Design the contact that receives one 1 mm plug pin of a valve coil, at 24 V and 67 mA. It sits in a plastic socket: from the socket's base, a groove 2.7 mm wide, 0.4 mm thick and 1.2 mm deep must hold it, and above that a cavity 2.5 × 1.4 mm goes up to 9 mm. The pin comes down the middle from the top. The board's upper face lies 0.8 mm below the base; the board is 1.6 mm thick and has a 0.9 mm hole on the same axis for soldering. Contact force should be at least 0.5 N on each side of the pin, after repeated plugging. There are eight in each valve base, so 240,000 a year.

A flat fork needs no bending, so it is simply blanked from 0.4 mm phosphor bronze strip, then plated with gold over nickel.

Two prongs close to a 0.76 mm gap near their tips, 7.9 mm above the base. A 1 mm pin spreads each by 0.12 mm. The prongs are about 6 mm long and 0.5 mm deep on average, so I = 0.4 × 0.5³ / 12 = 0.0042 mm⁴ and the force is 3 × 110,000 × 0.0042 × 0.12 / 6.15³ = 0.7 N a side. The stress at the root is about 220 MPa, low enough for the prongs to spring back each time.

The tips open to 1.2 mm to lead the pin in, and end at 8.6 mm, below the top of the cavity. Barbs on the 2.7 mm shank bite 0.07 mm into each side of the groove. The tail is 0.6 mm wide and 3.4 mm long, so it passes through the board and stands 1 mm out for the solder.

CAD program (OpenSCAD, mm):

```openscad
// Socket contact, drawn lying flat: y = 0 is the socket's base, and +y points up, to where the pin comes from.

$fn = 96;

BARB_L = 1.2;
BARB_BITE = 0.07;
BARB = [[0, 0], [0, BARB_L / 3], [BARB_BITE, BARB_L / 3], [0, BARB_L]];  // a tooth on each edge of a contact's shank bites into its housing
FOOT_H = 0.8;
FORK_W = 2.7;
FORK_T = 0.4;
FORK = concat(
    [[0.3, -2.6 - FOOT_H], [0.3, 0]],
    [for (p = BARB) [FORK_W / 2 + p[0], p[1]]],
    [[1.05, BARB_L], [0.95, 8.6], [0.6, 8.6], [0.38, 7.9], [0.55, 7.2], [0.5, 1.9], [0.25, 1.6]]
);

// The right half of an outline, and its mirror image.
function both_sides(half) =
    concat(half, [for (i = [len(half) - 1 : -1 : 0]) [-half[i][0], half[i][1]]]);

module fork() {
    linear_extrude(height = FORK_T, center = true)
        polygon(both_sides(FORK));
}

fork();
```
